Lid for the filling funnel on a battery cell: it keeps dirt out, opens with one gloved thumb at under 15 N, and can't be lost. Datum: the top of the funnel's outer band, on its axis.
- The funnel is 44.5 mm across at the datum and 43 mm at its rim, 6 mm up.
- Hinge: a 3 mm pin, 28.5 mm from the axis and 3.5 mm up, between ears 9 mm apart. Below it, the funnel is hollowed to a 4.9 mm radius about the pin.
- Opposite the hinge, a barb 3.5 mm wide stands out to 23.5 mm from the axis, 2.5 mm below the datum, with ramps above and below.
- It must swing past upright and stay open by its own weight.
- Room air, acid mist, thousands of openings.

A snap that bends thousands of times, in the same piece as the cap, asks for a tough plastic: polycarbonate, injection moulded.

The cap is 49 mm across and 8 mm high, and its ceiling rests on the funnel's rim. The hasp is a tongue 9 mm wide and 1.5 mm thick. It hangs from the ceiling in a gap of the skirt, which gives it about 9 mm of free length down to the sill of its window. It bends just under 1 mm to pass the barb, a strain of about 2%. The window snaps over the barb, and a 5 mm lip takes the thumb. The opening force is to be tested.

Where the hasp meets the ceiling, the corner on the funnel's side is stretched at each opening, so it has a 0.8 mm radius. A square corner can double the strain there, to about 4%, and polycarbonate cracks from such notches within thousands of openings. The radius, half the hasp's thickness, holds the rise to about a fifth, which gives about 2.5%. It takes 0.8 mm of the gap of nearly 1.2 mm to the funnel's rim, and leaves nearly 0.4 mm. The hasp's life is to be tested along with its force.

The knuckle is 8.6 mm wide, with 0.2 mm a side between the ears, and is bored 3.2 mm for the pin. Its outer top corner is chamfered 2 mm; left square, it would stand 5.3 mm from the pin and foul the 4.9 mm hollow.

CAD program (CadQuery, mm):

```python
"""Flip cap. Its rim is z = 0; the knuckle points to +x and the hasp to -x."""

from math import radians, tan
import cadquery as cq

DRAFT = 1
DEEP_DRAFT = 0.5
GLUE_GAP = 0.1
PLAY = 0.2
BLEND_R = 0.8
FUNNEL_D = 45
FUNNEL_Z = 396
BAND_H = 5
SLIT_W = 1.2
CAP_D, CAP_H, CAP_EDGE_R = 49, 8, 0.6
CAP_T = 1.7
CAP_TOP_T = 2
HINGE_R = 28.5
HINGE_Z = 404.5
EAR_T = 2.5
KNUCKLE_R = 31.5
KNUCKLE_CHAMFER = 2
PIN_L = 14
KNUCKLE_HOLE = 3.2
HASP_W = 9
HASP_T = 1.5
HASP_DROP = 5
THUMB_LIP = 6
BARB_W = 3.5
BARB_Z = 1.5
CAP_Z, CAP_BORE, CAP_DEPTH = FUNNEL_Z + BAND_H, CAP_D - 2 * CAP_T, CAP_H - CAP_TOP_T
HASP_R, SILL_Z = (FUNNEL_D + HASP_T) / 2 + GLUE_GAP, BARB_Z + PLAY - BAND_H


def lean(height, angle=DRAFT):
    """How far a drafted wall moves in over its height."""
    return abs(height) * tan(radians(angle))


def boss(d, h):
    """A round boss or hole, d across at the rim, that narrows over h."""
    return cq.Workplane(obj=cq.Solid.makeCone(d / 2, d / 2 - lean(h), h))


knuckle_w = PIN_L - 2 * EAR_T - 2 * PLAY
knuckle = (
    cq.Workplane("XY")
    .center(KNUCKLE_R / 2, 0)
    .rect(KNUCKLE_R, knuckle_w)
    .extrude(CAP_H, taper=DRAFT)
    .faces(">Z")
    .edges(">X")
    .chamfer(KNUCKLE_CHAMFER)
)
disc = boss(CAP_D, CAP_H).faces(">Z").edges().fillet(CAP_EDGE_R)
bore = boss(CAP_BORE, CAP_DEPTH).faces(">Z").edges().fillet(BLEND_R)
core = boss(knuckle_w / 2, CAP_DEPTH).translate(((CAP_D / 2 + KNUCKLE_R - CAP_T) / 2, 0, 0))
pin_hole = (
    cq.Workplane("XZ", origin=(HINGE_R, 0, HINGE_Z - CAP_Z))
    .circle(KNUCKLE_HOLE / 2)
    .extrude(knuckle_w, both=True)
)
cap = knuckle.union(disc).cut(bore)
cap = cap.cut(core)  # knuckle cored out
cap = cap.cut(pin_hole)

# Springy hasp with a thumb lip, in a gap of the skirt; its window snaps over the funnel's barb
gap = (
    cq.Workplane("XY")
    .center(-CAP_BORE / 2, 0)
    .rect(HASP_W, HASP_W + 2 * SLIT_W)
    .extrude(CAP_DEPTH, taper=DRAFT)
)
hasp = (
    cq.Workplane(cq.Plane(origin=(-HASP_R, 0, CAP_DEPTH), xDir=(1, 0, 0), normal=(0, 0, -1)))
    .rect(HASP_T, HASP_W)
    .extrude(CAP_DEPTH + HASP_DROP, taper=DEEP_DRAFT)
)
# Radius in the corner that each opening stretches; it ends just inside the hasp's drafted sides
root_w = HASP_W - 2 * lean(CAP_DEPTH, DEEP_DRAFT)
root = (
    cq.Workplane("XZ", origin=(HASP_T / 2 - HASP_R, root_w / 2, CAP_DEPTH))
    .moveTo(-HASP_T / 2, 0)
    .lineTo(BLEND_R, 0)
    .threePointArc(((1 - 0.5**0.5) * BLEND_R, (0.5**0.5 - 1) * BLEND_R), (0, -BLEND_R))
    .lineTo(-HASP_T / 2, -BLEND_R)
    .close()
    .extrude(root_w)
)
thumb_lip = cq.Workplane("XY", origin=(-HASP_R - THUMB_LIP / 2, 0, -HASP_DROP)).box(
    THUMB_LIP, HASP_W - SLIT_W, HASP_T, centered=(True, True, False)
)
window = cq.Workplane("XY", origin=(-HASP_R, 0, SILL_Z)).box(
    2 * HASP_T, BARB_W + 2 * PLAY, -SILL_Z, centered=(True, True, False)
)
cap = cap.cut(gap).union(hasp).union(root).union(thumb_lip).cut(window)

result = cap
```
